A coil of seven leads winds and unwinds inside a robot's turning tube. Its upper end is clamped to the tube's wall, and this piece is the half of the clamp that lies against the wall.

- Tube: bore 142 mm, wall 4 mm, axis vertical.
- The leads' middles lie 50 mm from the tube's axis and cross the clamp horizontally.
- Diameters from below, touching: 4, 4, 2.4, 3, 3, 6, 6 mm.
- Two countersunk M4 holes in the wall, 39 mm apart in height and centred on the band.
- The opposite jaw is 50 mm high, 15 mm wide and 8 mm thick, with grooves to match and two 4.5 mm holes. It is fitted later through a hatch, with one hand. This piece must already sit firmly by then, and stay when the jaw comes off.
- The coil turns 170° each way; the pull is light.

Needed: 200 a year.

The piece fills the space between the leads and the wall: 71 - 50 = 21 mm at its middle. Its back is rounded to the tube's 71 mm radius, so it lies flat on the wall and cannot rock.

The one-handed job decides the fastening. Two hexagonal pockets, 7.3 mm across flats and 3.5 mm deep, sit in the clamping face. Screws from outside the tube pull against nuts in these pockets and hold the saddle by itself. Their ends stand out as studs, and the opposite jaw slips over them and takes its own nuts.

Each lead has a groove as wide as itself and 0.2 mm shallower than its radius, so thick and thin leads are squeezed alike. The face matches the jaw at 50 x 15 mm.

A curved back, stepped grooves and blind hexagons would take several set-ups on a mill. Printed in PA12 they come out in one go.

CAD program (build123d, mm):

```python
"""Coil saddle. The outer half of the coil's upper clamp. Its back lies in the tube's bore; two nuts in pockets make studs of its screws.
It is drawn lying down: x points up the tube, y from the leads to the wall, and the tube's axis lies at y = -50."""

from build123d import *

TUBE_STOCK = 142
LEADS = {"right home": 3, "left home": 3, "right tube": 4, "left tube": 4, "earth": 2.4, "turn": 6, "left motor": 6, "right motor": 6, "turn home": 3}  # diameters; "turn" and "turn home" do not run through the coil
CLAMP_H = 15
CLAMP_SQUEEZE = 0.2  # of each half on a cable
COIL_LEADS = {name: LEADS[name] for name in ("left tube", "right tube", "earth", "left home", "right home", "left motor", "right motor")}  # side by side, from below
COIL_R = 50
COIL_CLAMP_W = 50
COIL_SCREWS = [(-19.5, 0), (19.5, 0)]
NUT_POCKET = (7.3, 3.5)
CLEAR = {2: 2.4, 3: 3.4, 4: 4.5, 5: 5.5, 6: 6.6}
HIGH = (Align.CENTER, Align.CENTER, Align.MAX)


def behind(points, y):
    return [Pos(x, y, z) * Rot(-90, 0, 0) for x, z in points]


def drill(places, d, depth):
    with Locations(*places):
        Cylinder(d / 2, depth, align=HIGH, mode=Mode.SUBTRACT)


def lanes(leads):
    """The places of leads that lie side by side, from their band's middle."""
    sizes = list(leads.values())
    return {name: sum(sizes[:k]) + (d - sum(sizes)) / 2 for k, (name, d) in enumerate(leads.items())}


def clamp_half(leads, width, thickness, screws):
    """The band runs along z, through y = 0."""
    with BuildPart() as clamp:
        with BuildSketch():
            Rectangle(width, thickness, align=(Align.CENTER, Align.MIN))
            for name, x in lanes(leads).items():
                with Locations((x, 0)):
                    Rectangle(leads[name], leads[name] - 2 * CLAMP_SQUEEZE, mode=Mode.SUBTRACT)
        extrude(amount=CLAMP_H / 2, both=True)
        drill(behind(screws, thickness), CLEAR[4], thickness)
    return clamp.part


depth = TUBE_STOCK / 2 - COIL_R
with BuildPart() as saddle:
    add(clamp_half(COIL_LEADS, COIL_CLAMP_W, depth, COIL_SCREWS))
    with Locations((0, -COIL_R)):
        Cylinder(TUBE_STOCK / 2, COIL_CLAMP_W, rotation=(0, 90, 0), mode=Mode.INTERSECT)
    with BuildSketch(Plane.XZ):
        with Locations(*COIL_SCREWS):
            RegularPolygon(NUT_POCKET[0] / 2, 6, major_radius=False)
    extrude(amount=-NUT_POCKET[1], mode=Mode.SUBTRACT)

result = saddle.part
```
